- Supports one corner of a buoy's square deck, as one of two beams beside each diagonal.
- Datum: the buoy's axis and the top of the hub plate, an aluminium disc of 330 mm radius.
- The beam's middle line runs parallel to the diagonal, 25 mm to one side. One beam of each pair lies left, the other right.
- The deck plate's underside is 30 mm above the hub plate.
- At the corner, two deck rails meet at a right angle. Their inner faces are 395 mm from the axis.
- A hatch opening of 200 mm radius stays free.
- Load: a technician, 1,000 N, where the pair meets the rails.
- Salt spray; 480 a year.

The 30 mm between hub plate and deck fits a standard square tube, so the beam is 30 × 30 × 3 mm 6061, sawn to length and welded. Its flat faces meet both plates.

It starts 215 mm out, clear of the hatch, and lies on the hub plate for about 114 mm, which gives long welds. The outer end is mitred at 45 degrees to sit flat against a rail; the middle line is 318.6 mm long. There are no holes, so the tube turned over fits the other side of the diagonal, and one piece serves all eight places.

Half the technician's weight, 500 N, acts 204 mm beyond the hub's edge. That is 102 N m on a section of 2,610 mm³, or 39 MPa. If one spoke took it all, the stress would be 78 MPa, still under the roughly 110 MPa at which welded 6061 yields.

CAD program (build123d, mm):

```python
"""Deck spoke, lying along x. The origin is the centre of its inner end: 215 mm from the buoy's axis along the diagonal, 25 mm beside it and 15 mm above the hub plate; +y points away from the diagonal."""

from functools import cache
from math import radians, sqrt, tan
from build123d import *

DECK_W = 850
RAIL, RAIL_WALL = 30, 3
SPOKE_START, SPOKE_OFFSET = 215, 25
SPOKE_L = (DECK_W / 2 - RAIL) * sqrt(2) - SPOKE_OFFSET - SPOKE_START
TUBE_CORNER = 2  # outer radius of the square tubes


def mitred(section, w, length, start, end):
    """A section along x, its middle line from 0 to length, its ends mitred in the plane of its width w."""
    a, b = (w * tan(radians(mitre)) for mitre in (start, end))
    with BuildPart() as part:
        with BuildSketch(Plane.YZ.offset(-w)):
            add(section)
        extrude(amount=length + 2 * w)
        with BuildSketch():
            Polygon((-a, -w), (length - b, -w), (length + b, w), (a, w), align=None)
        extrude(amount=w, both=True, mode=Mode.INTERSECT)
    return part.part


def box_tube(w, h, wall, length, start=0, end=0):
    with BuildSketch(mode=Mode.PRIVATE) as section:
        RectangleRounded(w, h, TUBE_CORNER)
        Rectangle(w - 2 * wall, h - 2 * wall, mode=Mode.SUBTRACT)
    return mitred(section.sketch, w, length, start, end)


@cache
def make_deck_spoke():
    return box_tube(RAIL, RAIL, RAIL_WALL, SPOKE_L, 0, -45)


result = make_deck_spoke()
```
